The sheet housing of a busbar run is earthed through its PE bar, and this part makes the connection, once to the lower face and once to the upper.

Take the bar's centre as datum. The bar is nickel-plated aluminium, 7 mm thick and 30 high, standing on edge. Two M5 bolts pass through it at mid-height, 7 mm either side of the datum along the run. The housing's inner face lies 25 mm below the datum and is flat to 14 mm behind the datum. An M5 earth screw enters from outside, through 1 mm sheet and a 0.6 mm washer, 5 mm in front of the bar's centre. By then the housing is closed, so nobody can reach inside.

The neutral bar's centre is 26 mm in front; keep 8 mm of air to it. An earth fault of 9.6 kA for 1 s is shared by the two connections. We use 20,000 a year.

The current has to get from the side of a bar to a sheet 10 mm below its lower edge, and the last screw goes in blind. So the link is an angle that carries its own thread.

The upright leg is 3 mm thick and 30 wide, and two 5.3 mm holes take the bolts. Below them it carries half the fault: 4,800 / 90 mm² = 53 A/mm², for one second.

The foot is 8 mm thick. That gives the M5 screw ten threads in soft metal, where a bent 3 mm strip would give fewer than four. The foot's top stays 2 mm below the bar, and its front edge ends 12 mm from the datum, over 10 mm from the neutral bar.

Two thicknesses in one angle suit an extrusion: 20,000 pieces of 30 mm take only 600 m of profile, sawn, drilled and tapped. It is 6101-T6 with nickel, so the joint with the bar has the same metal and plating on both faces.

CAD program (FreeCAD, mm):

```python
"""Earth link."""

import FreeCAD as App
import Part
from FreeCAD import Vector

M5_CLEAR = 5.3
HOUSING_H = 59
HOUSING_T = 1
PANEL_DEPTH = 3.5
INSIDE = HOUSING_H / 2 - PANEL_DEPTH - HOUSING_T
BAR_T, BAR_H, BAR_R = 7, 30, 1.5
BOND_W = 30
BOND_T = 3
BOND_FOOT = 12
BOND_SCREW_X = 5
BOND_THREAD = 5
BOND_BOLTS = (-7, 7)
BOND_FOOT_T = 8

BOND_BACK, BOND_TOP = -BAR_T / 2 - BOND_T, BAR_H / 2 - 2 * BAR_R
BOND_SECTION = [(BOND_BACK, BOND_TOP), (BOND_BACK, -INSIDE), (BOND_FOOT, -INSIDE), (BOND_FOOT, BOND_FOOT_T - INSIDE),
                (-BAR_T / 2, BOND_FOOT_T - INSIDE), (-BAR_T / 2, BOND_TOP)]

points = [Vector(x, -BOND_W / 2, z) for x, z in BOND_SECTION]
angle = Part.Face(Part.makePolygon(points + points[:1])).extrude(Vector(0, BOND_W, 0))
for y in BOND_BOLTS:
    angle = angle.cut(Part.makeCylinder(M5_CLEAR / 2, BAR_T, Vector(0, y, 0), Vector(-1, 0, 0)))
angle = angle.cut(Part.makeCylinder(BOND_THREAD / 2, BOND_FOOT_T, Vector(BOND_SCREW_X, 0, -INSIDE)))

result = angle
Part.show(result)
```
